Each slot of a 400 V motor's stator needs insulation between its iron and the copper wire.

- Core: 80 mm long, 24 slots between parallel teeth 2.8 mm wide. A slot runs from 25 to 37.5 mm from the axis, is 3.8 mm wide at the inner end and 7.0 mm at the outer, with 1 mm corner radii outside.
- The slot's mouth, 1.8 mm wide, opens inward. Wire is laid in from there, and a separate closing strip follows.
- Wire bends over the sharp core ends into the winding heads.
- The winding is cut off at 130 °C and is soaked in varnish.
- Copper needs the space: take no more than a tenth of the slot.
- 7,200 a year.

The liner must stand 130 °C, survive wire being pulled over it and waste little room. Aramid paper does this and drinks in the varnish. It is cut to a strip and hot folded, so it has one thickness throughout.

At 0.18 mm it takes about 5.5 of the slot's 67 mm², or 8%. The section is a U that follows the slot's sides and outer end, with the same 1 mm outside corners, so the wire can't push it into a void and tear it. Its open side faces the mouth. Both legs run right up to the tooth tips at 25 mm, which leaves no bare flank and gives the closing strip something to lap.

It is 86 mm long, so 3 mm stands out at each end. That keeps the wire off the core's edges where it turns into the heads.

CAD program (FreeCAD, mm):

```python
"""Slot liner."""

from math import cos, radians, tan

import FreeCAD as App
import Part
from FreeCAD import Vector

CORE_L = 80
SLOTS = 24
TOOTH_W = 2.8
SLOT_IN = 25
SLOT_OUT = 37.5
SLOT_R = 1
LINER_T, LINER_CUFF = 0.18, 3


def gap_corners(count, tooth, start, end):
    """The gap between two of `count` parallel-sided teeth or fins, from the radius `start` to `end`."""
    lean = radians(180 / count)
    flank = [(x, x * tan(lean) - tooth / 2 / cos(lean)) for x in (start, end)]
    return [(x, -y) for x, y in flank] + flank[::-1]


def slot_corners(start, inset=0):
    """A stator slot from the radius `start` outward, `inset` from the iron."""
    return gap_corners(SLOTS, TOOTH_W + 2 * inset, start, SLOT_OUT - inset)


def slot(start, length, inset=0):
    points = [Vector(x, y, 0) for x, y in slot_corners(start, inset)]
    room = Part.Face(Part.makePolygon(points + points[:1])).extrude(Vector(0, 0, length))
    corners = [
        e for e in room.Edges
        if abs(e.Length - length) < 1e-6 and e.CenterOfMass.x > SLOT_OUT - inset - 0.01
    ]
    return room.makeFillet(SLOT_R - inset, corners)


LINER_L = CORE_L + 2 * LINER_CUFF

liner = slot(SLOT_IN, LINER_L).cut(slot(SLOT_IN, LINER_L, LINER_T))

result = liner
Part.show(result)
```
